On a crawler's camera lift, a pinion meshes with a large toothed sector in the open. Design a guard that also supports the pinion's outer end.

Datum: the pinion's axis and the outer face of the bracket that carries it.
- The bracket has a round boss on the axis, 28 mm in diameter and 8 mm high. Its face round the boss has a radius of 25.5 mm.
- Pinion: 19 mm across the teeth, from 8.7 to 17.5 mm out. A 10 mm stub follows, up to 22.5.
- The stub runs in a polymer bush, 12 mm outside and 5 mm long, with up to 770 N across it.
- Sector: its axis is 46.5 mm away, its tips are at 39 mm radius, and it lies from 8.5 to 16.5 mm out. A link plate moves with it, from 0.5 to 8.5. At the two ends of its travel its teeth end 9° and 10° past the line between the axes. Another plate, fixed to the bracket, stands 38 mm from the sector's axis.
- Three M4 screws hold the guard, the bracket and the motor's housing behind it together. They stand 21.3 mm from the pinion's axis; seen from outside, at 75, 175 and 285° clockwise from the direction of the sector's axis.
- Fingers and stones must be kept from the mesh.
- Under water, with sewage and grit. 40 a year.

The bush has to line up with a bearing inside the bracket, so the guard centres itself on the boss: a 28.06 mm bore over the boss's full 8 mm height. Screws alone would let it shift by their clearance.

It is a cup of 51 mm diameter and 23.2 mm height, milled from 6061-T6 and anodised. The closed end is 5.5 mm thick and carries the bush in a 12 mm hole. The bush sees 770/(10 × 5) = 15 MPa, at slow and rare movements.

The sector enters through the side. The opening is an arc of 41 mm radius about the sector's own axis, so the gap at the tooth tips is 2 mm all along. At the ends of the sector's travel a wider gap opens beside its last tooth, with the pinion's teeth right behind it. If the boss's bore ran on to the closed end, this gap would be 6 mm at one end and 5 mm at the other, and a fingertip or a stone could get into the mesh. So the bore steps down to 21 mm from 0.2 mm above the boss, which brings the wall's corners closer to the mesh: the gaps are 2.8 and 2.3 mm, too narrow for a fingertip or a stone. Finer grit still gets in. The pinion has (21 - 19)/2 = 1 mm of room all round, and the guard still slides on over it. The closed end stays whole over the mesh.

Three 4.5 mm holes run the full height for long screws that pass through the bracket. They stand where the wall is whole, with at least 2.6 mm left to the sector's opening.

CAD program (build123d, mm):

```python
"""Gear guard."""

from functools import cache
from math import cos, radians, sin
from build123d import *

BUSH_D = 12
LIFT_MODULE, LIFT_TEETH, DRIVE_LEAN = 1, (17, 76), 10
LIFT_CENTRES = LIFT_MODULE * sum(LIFT_TEETH) / 2
BOSS_D = 28
NOSE_SCREW_R = 21.3
NOSE_SCREWS = (75, 185, 335)
RING_R, GUARD_T, GUARD_H = 25.5, 5.5, 23.2
GUARD_SEAT, PINION_ROOM = 8.2, 21  # the depth of the boss's bore, and the narrower bore round the pinion
CLEAR = {2: 2.4, 2.5: 2.9, 3: 3.4, 4: 4.5, 5: 5.5, 6: 6.6, 8: 9}  # ISO 273 medium
Z = Vector(0, 0, 1)
UP = (Align.CENTER, Align.CENTER, Align.MIN)


def polar(r, angle):
    return r * cos(radians(angle)), r * sin(radians(angle))


def circle_of(r, angles, z):
    return [(*polar(r, a), z) for a in angles]


def seat(point, way, x_dir=None):
    """The place at point whose z axis is way."""
    return Location(Plane(origin=point, x_dir=x_dir, z_dir=way))


def section(*corners):
    """The half section of a turned piece, through (r, z) or (r, z, chamfer)."""
    points = []
    for before, corner, after in zip(corners[-1:] + corners, corners, corners[1:] + corners[:1]):
        at = Vector(corner[0], 0, corner[1])
        points += [at + (Vector(n[0], 0, n[1]) - at).normalized() * corner[2] for n in (before, after)] if len(corner) > 2 else [at]
    return Face(Wire.make_polygon(points))


def sink(points, way, *steps):
    """Cuts a round hole at each point, along way, through steps (diameter, depth)."""
    tool = Solid.revolve(section((0, steps[0][1]), *[(d / 2, z) for d, z in steps], *[(0, steps[-1][1])][:steps[-1][0] > 0]), 360, Axis.Z)
    add([seat(p, way) * tool for p in points], mode=Mode.SUBTRACT)


def hole(points, way, d, depth):
    sink(points, way, (d, 0), (d, depth))


@cache
def make_gear_guard():
    """Centred on the bracket's boss: holds the pinion's outer bush, and covers the gears; z = 0 is the guard's outer face, and the bracket's face lies at z = 23.2."""
    with BuildPart() as guard:
        Cylinder(RING_R, GUARD_T, align=UP)
        with BuildSketch(Plane.XY.offset(GUARD_T)):
            Circle(RING_R)
            Circle(PINION_ROOM / 2, mode=Mode.SUBTRACT)  # close round the pinion, to keep fingers and stones out beside the sector's last tooth
            with Locations(polar(LIFT_CENTRES, 270 - DRIVE_LEAN)):
                Circle(LIFT_MODULE * (LIFT_TEETH[1] / 2 + 1) + 2, mode=Mode.SUBTRACT)
        extrude(amount=GUARD_H - GUARD_T)
        hole([(0, 0, GUARD_H)], -Z, BOSS_D + 0.06, GUARD_SEAT)
        hole([(0, 0, 0)], Z, BUSH_D, GUARD_T)
        hole(circle_of(NOSE_SCREW_R, NOSE_SCREWS, 0), Z, CLEAR[4], GUARD_H)
    return guard.part


result = make_gear_guard()
```
